Two of an underwater vehicle's four thrusters need left-handed propellers, so that their torque cancels that of the right-handed pair.

Dimensions run from the motor rotor's front face.

- The rotor is 28 mm in diameter and reaches 21 mm back; its rear edge must stay uncovered.
- The front face has two M3 threads 17 mm apart and, at right angles to them, two 4 mm vents 14 mm apart. Some motors stand upright and must let their air out.
- A 4 mm shaft stands 31.5 mm forward. A 16 mm nose cone screws on its end and seats 25 mm forward.
- The duct's bore is 65 mm.
- Rated duty is 10 N of thrust at 0.1 N m, in both directions; the peak is 20 N at 0.2 N m.
- It runs in silty river water.
- Twenty a year are needed.

Torque sets the pitch. At 56 mm, 10 N needs about 10 × 0.056 / 2π = 0.09 N m before blade friction, just inside the motor's 0.1. Three blades of 62 mm diameter leave 1.5 mm to the duct.

The hub is a cup, 28.3 mm inside and 32 mm outside, that slips 18.5 mm over the rotor and leaves its rear edge free. Two M3 screws through its 3.5 mm front wall carry the torque; access holes above them let the heads down. Two 4 mm vents continue the motor's own. A 9 mm stem runs forward to seat the cone.

Blades are about 2.4 mm thick where they leave the hub. At peak thrust, 6.7 N per blade acting 9 mm out gives roughly 60 / (21 × 2.4² / 6) = 3 MPa. PA12 bears that easily. The twisted blades and deep cup suit powder printing with the axis upright; the piece is painted with its bore masked.

The part in build123d (millimetres):

```python
"""Left propeller. z runs forward along the shaft, and the rotor's front face lies at z = 31.5."""

import math
from build123d import *

PORT, STARBOARD = -1, 1
SIDES = (PORT, STARBOARD)
BELOW = (0, 0, -1)
UP = (Align.CENTER, Align.CENTER, Align.MIN)
PLAY = 0.3
LEAD_IN = 0.4
CLEAR = {3: 3.4, 4: 4.5, 5: 5.5, 10: 10.5}  # clearance holes by thread
DUCT_L = 72
CONE_Z = 56.5
MOTOR_D = 28
MOTOR_TOP = 31.5
SHAFT_D = 4
PROP_D, PROP_PITCH, BLADES, BLADE_Z = 62, 56, 3, 22
BLADE_ROWS = ((13, 18, 2.6), (20, 25, 2.2), (26, 28, 1.9), (32, 22, 1.6))  # radius, chord, thickness
HUB_D, HUB_SKIRT_Z, HUB_TOP_T, STEM_D, STEM_Z = 32, 13, 3.5, 9, 43
HUB_SCREWS = [(side * 8.5, 0) for side in SIDES]
HUB_VENTS, HUB_VENT_D = [(0, side * 7) for side in SIDES], 4  # through bell and hub, so that an upright motor floods to its upper bush
SPOT_D = 6.2


def across(x):
    """The plane square to the x axis at x: its own x is the part's y, its own y is the part's z, and it faces along +x."""
    return Plane.YZ.offset(x)


def facing(at, way):
    """A place whose z points along way."""
    return Location(Plane(origin=at, z_dir=way, x_dir=(1, 0, 0) if abs(way[0]) < 0.9 else (0, 1, 0)))


def bore(places, d, depth, lead=0):
    """Sinks a hole at each place into the part that is being built, with a lead-in at its mouth."""
    mouth = [(d / 2, -lead), (d / 2 + lead, 0)] if lead else [(d / 2, 0)]
    with Locations(*places):
        add(turned([(0, 0), (0, -depth), (d / 2, -depth), *mouth]), mode=Mode.SUBTRACT)


def turned(profile):
    """A solid of revolution about z, from (radius, z) corners."""
    with BuildPart() as body:
        with BuildSketch(Plane.XZ):
            Polygon(*profile, align=None)
        revolve(axis=Axis.Z)
    return body.part


def make_right_propeller():
    hub_top = MOTOR_TOP + HUB_TOP_T
    with BuildPart() as blade:
        for radius, chord, thickness in BLADE_ROWS:
            with BuildSketch(across(radius)):
                with Locations((0, BLADE_Z)):
                    SlotOverall(chord, thickness, rotation=math.degrees(math.atan2(PROP_PITCH, 2 * math.pi * radius)))
        loft()
        Cylinder(PROP_D / 2, DUCT_L, align=UP, mode=Mode.INTERSECT)
    with BuildPart() as propeller:
        add(turned([(0, HUB_SKIRT_Z), (HUB_D / 2, HUB_SKIRT_Z), (HUB_D / 2, hub_top - 1), (STEM_D / 2, STEM_Z), (STEM_D / 2, CONE_Z), (0, CONE_Z)]))
        with PolarLocations(0, BLADES, 90):
            add(blade.part)
        bore([facing((0, 0, HUB_SKIRT_Z), BELOW)], MOTOR_D + PLAY, MOTOR_TOP - HUB_SKIRT_Z, LEAD_IN)
        bore([Pos(0, 0, CONE_Z)], SHAFT_D + PLAY, CONE_Z - MOTOR_TOP)
        bore([Pos(x, y, STEM_Z) for x, y in HUB_SCREWS], SPOT_D, STEM_Z - hub_top)
        bore([Pos(x, y, hub_top) for x, y in HUB_SCREWS], CLEAR[3], HUB_TOP_T)
        bore([Pos(x, y, STEM_Z) for x, y in HUB_VENTS], HUB_VENT_D, STEM_Z - MOTOR_TOP)
    return propeller.part


with BuildPart() as propeller:
    mirror(make_right_propeller(), about=Plane.XZ)

result = propeller.part
```
